Children drink from a jet that rises through the middle of this guard, which has to keep lips and teeth off the metal nozzle and let spilt water run away. Taking the flange that it stands on as datum (28.5 mm across), an 11.44 mm nozzle shank passes up through it, the underside of the nozzle's 15 mm head comes down to 32.7 mm and the nozzle's top is at 34.1 mm; that head is all that holds the guard. The rim must stand at least 10 mm above the nozzle, the width may not pass 55 mm, it lives outdoors in the sun, and 3,000 are needed a year.

It must be soft, stand up to sun and be safe at the mouth, which points to silicone. Compression moulding suits a thick part at 3,000 a year, with a simple three-part mould.

The guard is 46 mm high, so its rim stands 11.9 mm above the nozzle. It is widest, 47 mm, at a height of 27 mm, and the mould parts there and under the lobes' tips, so every part draws off. The rim is 5 mm thick and rounded.

Three notches, 13.8 mm wide at the foot, part the rim into lobes. They widen upwards by 4 degrees a side to release from the mould. The floor falls from 33 mm at the middle to 29.5 mm at the notches, so water runs out.

The pad under the nozzle's head is 0.3 mm higher than the room left for it, and a 0.6 mm boss on top is pressed flat. That squeeze holds the guard at any angle.

CAD program (CadQuery, mm):

```python
"""Mouthguard."""

import math
import cadquery as cq

GUARD_D, GUARD_H, GUARD_FOOT_D, GUARD_WIDEST, GUARD_BELLY = 47, 46, 25.5, 27, (20.8, 12.5)
RIM_D, RIM_BORE_D, RIM_R, CUP_D, CUP_H = 44.5, 34.5, 2, 29, 24
PAD_D, FLOOR_D, FLOOR_H = 20, 42, 33
SEAM_R, LOBE_SEAM_D, LOBE_SEAM_H, LOBE_SEAM_ARC = 0.25, 45.4, 42, 60
NOTCHES, NOTCH_W, NOTCH_H, NOTCH_DRAFT, NOTCH_R, LOBE_R = 3, 17, 29.5, 4, 1.5, 3.5
BOSS_D, BOSS_H = 14, 0.6  # the nozzle's head presses it flat
SHANK_D = 11.5

# The wall leaves the widest point upright and leans in to the rim
wall_in, wall_h = (GUARD_D - RIM_D) / 2, GUARD_H - GUARD_WIDEST
wall_r = (wall_in**2 + wall_h**2) / (2 * wall_in)

profile = (
    cq.Workplane("YZ")
    .moveTo(GUARD_FOOT_D / 2, 0)
    .threePointArc(GUARD_BELLY, (GUARD_D / 2, GUARD_WIDEST))
    .radiusArc((RIM_D / 2, GUARD_H), -wall_r)
    .lineTo(RIM_BORE_D / 2, GUARD_H)
    .lineTo(CUP_D / 2, CUP_H)
    .lineTo(0, CUP_H)
    .lineTo(0, 0)
    .close()
)
foot = profile.vertices(cq.selectors.NearestToPointSelector((0, GUARD_FOOT_D / 2, 0)))
outline = profile.val().fillet2D(NOTCH_R, foot.vals())
guard = cq.Workplane("YZ").add(outline).toPending().revolve()

# Three drain notches part the rim into lobes
notch_foot_w = NOTCH_W - GUARD_H * math.tan(math.radians(NOTCH_DRAFT))
notch = (
    cq.Workplane("XZ")
    .polyline([
        (-notch_foot_w / 2, NOTCH_H),
        (notch_foot_w / 2, NOTCH_H),
        (NOTCH_W / 2, NOTCH_H + GUARD_H / 2),
        (-NOTCH_W / 2, NOTCH_H + GUARD_H / 2),
    ])
    .close()
    .extrude(GUARD_D)
    .edges("|Y").edges("<Z").fillet(NOTCH_R)
)
for i in range(NOTCHES):
    guard = guard.cut(notch.rotate((0, 0, 0), (0, 0, 1), i * 360 / NOTCHES))
guard = guard.faces(">Z").edges("%LINE").fillet(LOBE_R)
guard = guard.faces(">Z").edges("%CIRCLE").fillet(RIM_R)

# The raised floor falls from the nozzle's pad to the notches
floor = (
    cq.Workplane("YZ")
    .moveTo(0, FLOOR_H)
    .lineTo(PAD_D / 2, FLOOR_H)
    .tangentArcPoint((FLOOR_D / 2, NOTCH_H - 0.5), relative=False)
    .lineTo(FLOOR_D / 2, CUP_H - 1)
    .lineTo(0, CUP_H - 1)
    .close()
    .revolve()
)
guard = guard.union(floor)

# seam of the mould
guard = guard.union(
    cq.Workplane("YZ").moveTo((GUARD_D - SEAM_R) / 2, GUARD_WIDEST).circle(SEAM_R).revolve()
)

# seam under each lobe's tip
seam = (
    cq.Workplane("YZ")
    .moveTo((LOBE_SEAM_D - SEAM_R) / 2, LOBE_SEAM_H)
    .circle(SEAM_R)
    .revolve(LOBE_SEAM_ARC, (0, 0), (0, 1))
    .rotate((0, 0, 0), (0, 0, 1), -LOBE_SEAM_ARC / 2)
)
for i in range(NOTCHES):
    guard = guard.union(seam.rotate((0, 0, 0), (0, 0, 1), i * 360 / NOTCHES))

guard = guard.union(cq.Workplane("XY").circle(BOSS_D / 2).extrude(FLOOR_H + BOSS_H))
guard = guard.cut(cq.Workplane("XY").circle(SHANK_D / 2).extrude(GUARD_H))

result = guard
```
